Halfway along a robot's upper arm, a roll joint turns by 170° each way. Its gear lies bare between two painted links. This part encloses the gear and holds the joint's outer seal. Heights run along the arm from the face of the link nearer the shoulder, z 0.

- That link is 130 mm across at z 0. The next one, 128 mm across, turns and begins at z 37.
- The gear's fixed ring is 110 mm across and ends at z 27. From there its 85 mm output turns.
- Eight M4 x 40 bolts on a 102 mm circle, first at 22.5°, clamp the gear to the link nearer the shoulder and must enter it by 8 mm. Joint torque peaks at 200 N m.
- Lip seal for the output: 92 mm outside, 4 mm wide.
- A mark at 0° shows the joint's zero.
- Splashes, disinfectant, knocks. 200 a year.

The gear's own bolts can hold this ring, so it needs none of its own. A lip 5 mm thick lies on the gear's fixed ring, which puts the bolt heads at z 32 and leaves 8 mm in the link. The heads sit in 7.5 mm counterbores, half a millimetre under the front.

I turn it from hollow stainless bar and polish it. It is 138 mm across, 4 to 5 mm prouder than the painted links, so a knock there meets bare steel first. Both edges have 3 mm bevels.

Only 3 mm of the bore centres on the gear, with 0.06 mm of play. Behind that the ring is hollow, with a 6.5 mm wall, which saves weight out on the arm. The seal presses into the front, from z 32.5 to 36.5, and the front stops 0.5 mm short of the turning link. A small nick in the front bevel marks zero.

The back stops 0.2 mm short of the link nearer the shoulder, so the lip seats first. Liquid gasket fills that gap and seals the lip on the gear. The bolts stand outside the lip seal, so they go in with a sealing compound.

The model, in FreeCAD:

```python
"""Upper arm ring."""

import math
import FreeCAD as App
import Part
from FreeCAD import Vector

LEAD_IN = 0.5
PILOT_PLAY = 0.06  # the pilot bore is so much wider than the gear
CLEAR = {2: 2.2, 3: 3.4, 4: 4.5, 5: 5.5, 6: 6.6, 16: 18}
CAP_HEAD = {2: (3.8, 1.5), 3: (5.5, 2.5), 4: (7, 3), 5: (8.5, 4), 6: (10, 5), 16: (24, 14)}  # ISO 4762: head, key
NOTCH_D, NOTCH_DEPTH = 4, 2  # two notches face each other across each joint at its zero; they give the motor's pole pair, and the encoder the rest


class Actuator:
    """One frame size. Its z runs toward the output from the face that seats on the link."""

    def __init__(self, size, gear_d, gear_pcd, screw, ring_h, gear_h, output_d, flange_t):
        self.size = size
        self.gear_d = gear_d
        self.gear_pcd = gear_pcd
        self.screw = screw
        self.ring_h = ring_h  # the gear's fixed ring
        self.gear_h = gear_h
        self.output_d = output_d
        self.flange_t = flange_t

    output_z = property(lambda a: a.flange_t + a.gear_h)
    ring_z = property(lambda a: a.flange_t + a.ring_h)


SIZE_25 = Actuator(size=25, gear_d=110, gear_pcd=102, screw=4, ring_h=21, gear_h=34, output_d=85, flange_t=6)
OUTPUT_PILOT = 3
GEAR_BOLTS = [22.5 + 45 * k for k in range(8)]
UPPER_RING_D = 138
RING_GAP, RING_SEAL_W, RING_BEVEL = 0.5, 4, 3
RING_WALL, RING_PILOT = 6.5, 3  # the rings are hollow behind a short pilot on the gear
RING_SEAL_D = {20: 76, 25: 92}
RING_LIP = {20: 3, 25: 5}


def polar(radius, angle):
    return radius * math.cos(math.radians(angle)), radius * math.sin(math.radians(angle))


def circle_of(pcd, angles):
    return [polar(pcd / 2, angle) for angle in angles]


def broken(profile):
    """A half section of (r, z) corners; a third number chamfers that corner."""
    out = []
    for before, here, after in zip([profile[-1], *profile], profile, [*profile[1:], profile[0]]):
        if len(here) == 2:
            out.append(here)
            continue
        for other in (before, after):
            share = here[2] / math.dist(here[:2], other[:2])
            out.append((here[0] + (other[0] - here[0]) * share, here[1] + (other[1] - here[1]) * share))
    return out


def turned(profile):
    """Revolves a half section about the z axis."""
    points = [Vector(r, 0, z) for r, z in broken(profile)]
    face = Part.Face(Part.makePolygon(points + points[:1]))
    return face.revolve(Vector(0, 0, 0), Vector(0, 0, 1), 360)


def drilled(shape, z, points, d, depth):
    """Holes that go down from height z."""
    return shape.cut([Part.makeCylinder(d / 2, depth, Vector(x, y, z - depth)) for x, y in points])


def zero_notch(shape, z, point):
    """A half-round notch in the edge of the face at height z."""
    return shape.cut(Part.makeCylinder(NOTCH_D / 2, 2 * NOTCH_DEPTH, Vector(*point, z - NOTCH_DEPTH)))


def ring_bore(a, d, front):
    """The inside of a bright ring from its front back: lip seal, shoulder, pilot on the gear, hollow."""
    seal_r, seal_z, pilot = RING_SEAL_D[a.size] / 2, a.output_z - OUTPUT_PILOT - RING_GAP - RING_SEAL_W, (a.gear_d + PILOT_PLAY) / 2
    return [(seal_r, front, 0.3), (seal_r, seal_z), (a.output_d / 2 + 1, seal_z), (a.output_d / 2 + 1, a.ring_z), (pilot, a.ring_z),
            (pilot, a.ring_z - RING_PILOT, LEAD_IN), (d / 2 - RING_WALL, a.ring_z - RING_PILOT)]


def joint_ring_section(a, d):
    front = a.output_z - OUTPUT_PILOT - RING_GAP
    return [(d / 2, 0.2, RING_BEVEL), (d / 2, front, RING_BEVEL), *ring_bore(a, d, front), (d / 2 - RING_WALL, 0.2, LEAD_IN)]


def ring_notch(section):
    """Radius and height of a ring's outer front edge."""
    return max(section, key=lambda corner: (corner[1], corner[0]))[:2]


a = SIZE_25
section = joint_ring_section(SIZE_25, UPPER_RING_D)

bolts, seat = circle_of(a.gear_pcd, GEAR_BOLTS), a.ring_z + RING_LIP[a.size]
part = turned(section)
part = drilled(part, seat, bolts, CLEAR[a.screw], RING_LIP[a.size])
part = drilled(part, seat + 15, bolts, CAP_HEAD[a.screw][0] + 0.5, 15)
r, front = ring_notch(section)
part = zero_notch(part, front, (r, 0))

result = part
Part.show(result)
```
